Paint in a spray gun's cup must stay in when the gun is tipped, yet air has to follow as the paint leaves; this part closes the cup and is opened with wet gloves, 60,000 of them a year. From the polypropylene cup's rim downward, the mouth is 53 mm inside and 55.4 mm outside, and one turn of a moulded ridge, 3 mm pitch and 57.2 mm over its crest, climbs from 6.7 to 3.7 mm below the rim. A push-in vent plug with a 13 mm head, and a 1.2 mm air hole down the spout in its middle, goes in at the centre: its shank is 8.94 mm at the end, grows 0.04 mm per mm and should be gripped over 4 mm, with room beneath for stray drops to run back. Keep it within 75 mm across; it meets thinner daily.

I mould it in natural polypropylene, like the cup, which bears thinner and needs no separate seal. A conical lip inside the roof is 53.44 mm at its root and narrows downward. The thread draws it into the 53 mm mouth, where it wedges while the rim is still 0.8 mm short of the roof. So it seals as tight as it is turned.

The lid's own ridge makes one turn and overlaps the cup's by 0.55 mm on each side. Sixteen ribs give wet gloves a hold and bring the width to 64 mm.

The roof rises 2 mm toward the middle. There a well, 9 mm at the mouth and 6.5 mm deep, tapers like the plug and grips it with 0.1 mm of interference. The 2.5 mm left beneath the plug catches drops, and a 1.2 mm hole, 2.5 mm off centre, drains them and lets air in. Roof and well are 1.3 mm thick, for even cooling.

The model, in CadQuery:

```python
"""Lid. Z = 0 is its open lower edge and Z points up to the roof; the closed cup's rim is at Z = 11.9."""

import cadquery as cq

CUP_D, CUP_HEIGHT, WALL, BLEND = 55.4, 84.2, 1.3, 2
CUP_MOUTH_D = CUP_D - 2 * WALL + 0.2
LID_D, LID_HEIGHT, LID_RIBS, LID_CROWN = 61.6, 14, 16, 2
LID_PITCH, RIDGE, THREAD_Z, RIM_GAP = 3, 0.9, 77.5, 0.8
WELL_D, WELL_DEPTH, VENT_D, VENT_OFFSET = 9, 6.5, 1.2, 2.5  # the lid's drip well; its drain hole lies out of line with the plug's spout
LID_BORE = CUP_D + 2 * RIDGE + 0.5
LID_SEAT, LID_TOP = LID_HEIGHT - WALL, LID_HEIGHT + LID_CROWN
LID_OUTSIDE = [(LID_D, 0), (LID_D - 0.5, LID_HEIGHT), (CUP_D - 8, LID_HEIGHT), (20, LID_TOP)]
LIP_D = CUP_MOUTH_D + 0.04 + RIM_GAP / 2  # the thread draws this conical lip into the cup's mouth
LID_INSIDE = [(LID_BORE + 0.6, 0), (LID_BORE, LID_SEAT), (LIP_D, LID_SEAT), (LIP_D - 1.5, LID_SEAT - 3), (LIP_D - 3, LID_SEAT - 3), (LIP_D - 3.2, LID_SEAT), (CUP_D - 8, LID_SEAT), (20, LID_SEAT + LID_CROWN),
              (WELL_D + 2 * WALL, LID_SEAT + LID_CROWN), (WELL_D + 2 * WALL - 0.3, LID_TOP - WELL_DEPTH - WALL)]
WELL_TAPER = 0.04  # on the diameter: the plug wedges in it
LID_UP = CUP_HEIGHT + RIM_GAP - LID_SEAT  # from the cup's foot to the lid's rim


def spin(points):
    """Revolves an outline of (diameter, z), closed along the axis, about Z."""
    half = [(0, points[0][1]), *[(d / 2, z) for d, z in points], (0, points[-1][1])]
    return cq.Workplane("XZ").polyline(half).close().revolve(360, (0, 0), (0, 1))


def ridge(root, crest, z):
    """One turn of the lid's moulded thread, from the wall at diameter root in to crest."""
    sunk = 0.3
    helix = cq.Wire.makeHelix(LID_PITCH, LID_PITCH, root / 2, cq.Vector(0, 0, z))
    return (
        cq.Workplane("XZ")
        .polyline([(root / 2 + sunk, z - 1), (crest / 2, z - 0.3), (crest / 2, z + 0.3), (root / 2 + sunk, z + 1)])
        .close()
        .sweep(cq.Workplane(obj=helix), isFrenet=True)
    )


ribs = (
    cq.Workplane("XY")
    .polarArray(LID_D / 2 - 0.3, 0, 360, LID_RIBS)
    .eachpoint(lambda loc: cq.Solid.makeCone(1.6, 1.3, 10).moved(loc))
)
well = spin([(WELL_D - WELL_TAPER * WELL_DEPTH, LID_TOP - WELL_DEPTH), (WELL_D, LID_TOP)])
vent = cq.Workplane("XY", origin=(VENT_OFFSET, 0, 0)).circle(VENT_D / 2).extrude(LID_TOP)

lid = (
    spin(LID_OUTSIDE)
    .edges("%CIRCLE")
    .edges(cq.selectors.RadiusNthSelector(-2))  # the shoulder
    .fillet(BLEND)
    .union(ribs)
    .cut(spin(LID_INSIDE))
    .union(ridge(LID_BORE + 0.2, LID_BORE + 0.2 - 2 * RIDGE, THREAD_Z - 0.95 - LID_UP))
    .cut(well)
    .cut(vent)
)

result = lid
```
